A shallow cabinet tips easily, so one of these on each side ties it to the wall. Measure from the corner between the side panel's inner face and the cabinet's rear plane.

- Side panel: two 3.5 mm pan-head screws, 20 and 40 mm forward of the rear plane, at one height.
- Wall: one 5 mm screw with an 18 mm washer, 25 mm inward from the side panel. The drilled hole may be a few millimetres off in height and 1 mm sideways.
- The wall lies 0 to 20 mm behind the rear plane, depending on the skirting board.
- The part reaches the wall through a 50 mm round hole in the back panel, centred 18 mm inward from the side panel.
- Pull away from the wall: 113 N on each bracket.
- Dry indoor air; hands reach past it.
- 40,000 a year.

The varying distance to the wall decides the shape: an angle whose arm slides along the side panel. The arm is 72 mm long with a 4 mm slot, long enough for both screws and 25 mm of travel. Its leg, 36 x 28 mm, lies on the wall and passes through the 50 mm hole, being 46 mm across the corners.

I use 2 mm DC01 steel, stamped and bent in a progressive die and then zinc plated. Between washer and arm the leg is free for 14 mm, so across the arm's slot 113 N gives 113 x 14 / 16 mm³ = 99 MPa, below the steel's lowest yield of 140 MPa. The leg is narrower at its own slot, under the washer, and needs a test. The inner bend radius equals the thickness, to avoid cracks.

The leg's slot is 13 x 8 mm, which lets the wall screw sit 4 mm high or low and 1.5 mm to either side. Free corners are rounded to 3 mm for the hands. Along the arm only screw friction resists the pull; if it slips, the slot's end catches it.

The model, in FreeCAD:

```python
"""Wall bracket. Origin: the outer corner. The arm lies on a side, the leg on the wall; each has a slot."""

import FreeCAD as App
import Part
from FreeCAD import Vector

screw_hole = 4
angle_t, angle_w, angle_arm, angle_leg, angle_corner = 2, 28, 72, 36, 3
angle_holes = (20, 40)
skirting = 25
wall_in = 25
wall_slot_w = 8
wall_slot_l = 13


def edges_at(shape, *points):
    """The edges whose midpoints are at the given points."""
    return [e for e in shape.Edges if any(e.CenterOfMass.distanceToPoint(p) < 1e-3 for p in points)]


def make_slot(length, width, depth):
    """A slot along X, centred on the origin, from z = 0 down."""
    r = width / 2
    a = length / 2 - r
    wire = Part.Wire([
        Part.LineSegment(Vector(-a, r, 0), Vector(a, r, 0)).toShape(),
        Part.Arc(Vector(a, r, 0), Vector(a + r, 0, 0), Vector(a, -r, 0)).toShape(),
        Part.LineSegment(Vector(a, -r, 0), Vector(-a, -r, 0)).toShape(),
        Part.Arc(Vector(-a, -r, 0), Vector(-a - r, 0, 0), Vector(-a, r, 0)).toShape(),
    ])
    return Part.Face(wire).extrude(Vector(0, 0, -depth))


x = angle_w / 2
profile = Part.makePolygon([
    Vector(-x, 0, 0),
    Vector(-x, -angle_arm, 0),
    Vector(-x, -angle_arm, -angle_t),
    Vector(-x, -angle_t, -angle_t),
    Vector(-x, -angle_t, -angle_leg),
    Vector(-x, 0, -angle_leg),
    Vector(-x, 0, 0),
])
angle = Part.Face(profile).extrude(Vector(angle_w, 0, 0))
angle = angle.makeFillet(angle_t, edges_at(angle, Vector(0, -angle_t, -angle_t)))
angle = angle.makeFillet(2 * angle_t, edges_at(angle, Vector(0, 0, 0)))
angle = angle.makeFillet(angle_corner, edges_at(
    angle,
    Vector(-x, -angle_arm, -angle_t / 2),
    Vector(x, -angle_arm, -angle_t / 2),
    Vector(-x, -angle_t / 2, -angle_leg),
    Vector(x, -angle_t / 2, -angle_leg),
))

arm_slot = make_slot(angle_holes[1] - angle_holes[0] + skirting + screw_hole, screw_hole, angle_t)
arm_slot.Placement = App.Placement(
    Vector(0, -(sum(angle_holes) + skirting) / 2, 0), App.Rotation(Vector(0, 0, 1), 90)
)
wall_slot = make_slot(wall_slot_l, wall_slot_w, angle_t)
wall_slot.Placement = App.Placement(Vector(0, 0, -wall_in), App.Rotation(Vector(1, 0, 0), -90))

result = angle.cut(arm_slot).cut(wall_slot)
Part.show(result)
```
